A clamp's wooden handle is cross-pinned to its steel spindle, and the pin could split the wood. Please design the ferrule that binds the handle's end. It is also the stop at full opening, when it runs against the back of a wooden jaw.

From the plane where it meets the jaw:

- The handle's tenon, 30.1 mm in diameter, runs from 1.5 mm to a shoulder at 21 mm. It has a 1.5 mm chamfer at its end and is turned dry, so it swells a little in use.
- The spindle, 10.9 mm across, passes through on the axis.
- The pin, 3.5 mm in diameter and 32 mm long, crosses at 14.5 mm. Its ends must lie about flush, as fingers pass there.
- The jaw has a slot 11.4 mm wide and up to 30.4 mm long round the spindle.

The hand's torque is 3 N·m. Use is indoors, with damp glue about. Quantity: 10,000 a year.

A band open at both ends would hold the tenon, but the stop needs a floor, so this is a cup. Ten thousand a year suits press work: DC01 steel strip, blanked, drawn, trimmed, pierced and zinc plated. The blank is about 58 mm across for a 31 mm mean diameter, a ratio near 1.9. That is close to the limit of one draw, so it takes two.

The wall is 1 mm. Inside, 30 mm gives the tenon 0.1 mm of press, which grows as the wood swells. Outside, 32 mm brings the pin's ends nominally flush to about 0.1 mm. The rim ends at 21 mm, against the handle's shoulder.

The floor edge has a 3 mm outside radius, 2 mm inside, which draws easily and clears the tenon's chamfer. The floor stays flat over 26 mm, so it bears on the jaw on both sides of the 11.4 mm slot. Its 11.5 mm hole clears the spindle by 0.3 mm all round. The 3.5 mm pin holes are drilled through both walls together with the handle and spindle, so that they line up.

CAD program (OpenSCAD, mm):

```openscad
// Ferrule.

$fn = 96;

THREAD_D = 11;
FERRULE_D = 32;
FERRULE_L = 21;
FERRULE_R = 3;
FERRULE_HOLE = THREAD_D + 0.5;
FERRULE_T = 1;
PIN_D = 3.5;  // one hole, drilled through ferrule, tenon and spindle once they are driven together
PIN_AT = 14.5;

eps = 0.01;

// solid cylinder with its bottom edge rounded
module rounded_cylinder(d, l, r) {
    rotate_extrude()
        hull() {
            square([d / 2 - r, l]);
            translate([0, r]) square([d / 2, l - r]);
            translate([d / 2 - r, r]) circle(r = r);
        }
}

module ferrule() {
    difference() {
        rounded_cylinder(FERRULE_D, FERRULE_L, FERRULE_R);
        // inside, open at the top
        translate([0, 0, FERRULE_T])
            rounded_cylinder(FERRULE_D - 2 * FERRULE_T, FERRULE_L, FERRULE_R - FERRULE_T);
        translate([0, 0, -eps])
            cylinder(d = FERRULE_HOLE, h = FERRULE_T + 2 * eps);
    }
}

module pin() {
    translate([0, 0, PIN_AT])
        rotate([90, 0, 0])
            cylinder(d = PIN_D, h = 2 * FERRULE_D, center = true);
}

difference() {
    ferrule();
    pin();
}
```
